The rear bearing of a servo motor fixes the shaft lengthwise. Its outer ring sits in a bracket, against a lip behind it. We need the part that holds the ring from the front.

- Bearing 6203: outer ring 40 mm across; the inner ring, 24.4 mm across, turns at up to 6000 rpm and must stay free.
- The outer ring stands 0.15 mm out of its seat.
- Three M3 screws come from behind through the bracket, on a 49 mm circle, 120° apart. Their tips end 4.2 mm in front of the bearing's face. Nothing can be reached from the front once the motor is closed.
- The shaft may pull forward with 147 N.
- The coil ends leave a round room of 61.6 mm, and the turning rotor begins 6.5 mm in front of the bearing.
- Dry, near 100 °C; 6,000 a year.

The screws come from behind, so this part has to be the nut. A flat ring of mild steel, 4 mm thick, gives eight turns of M3 thread and uses nearly all of the screws' reach. It is blanked, then drilled and tapped in a jig, and zinc-plated against rust.

The 32 mm bore lets the plate reach 4 mm in from the bearing's edge and clears the inner ring by 3.8 mm. The outside is 58 mm, which leaves 3 mm of steel beyond the threads and 1.8 mm of air to the coil ends. In front, 2.5 mm remains to the rotor.

The face is plain. The bearing stands 0.15 mm proud, so the ring touches it before it touches the bracket, and the screws' force goes into the clamp.

The model, in FreeCAD:

```python
"""Bearing retainer."""

import math
import FreeCAD as App
import Part
from FreeCAD import Vector

RETAINER_D, RETAINER_BORE, RETAINER_T = 58, 32, 4
RETAINER_SCREW = 3
RETAINER_PCD = 49


def polar(radius, degrees):
    return radius * math.cos(math.radians(degrees)), radius * math.sin(math.radians(degrees))


def circle_of(pcd, count, start=0):
    return [polar(pcd / 2, start + 360 * k / count) for k in range(count)]


RETAINER_XY = circle_of(RETAINER_PCD, 3, 90)


def plain_ring(outside, bore, height):
    return Part.makeCylinder(outside / 2, height).cut(Part.makeCylinder(bore / 2, height))


plate = plain_ring(RETAINER_D, RETAINER_BORE, RETAINER_T)
for x, y in RETAINER_XY:
    plate = plate.cut(Part.makeCylinder(RETAINER_SCREW / 2, RETAINER_T, Vector(x, y, 0)))

result = plate
Part.show(result)
```
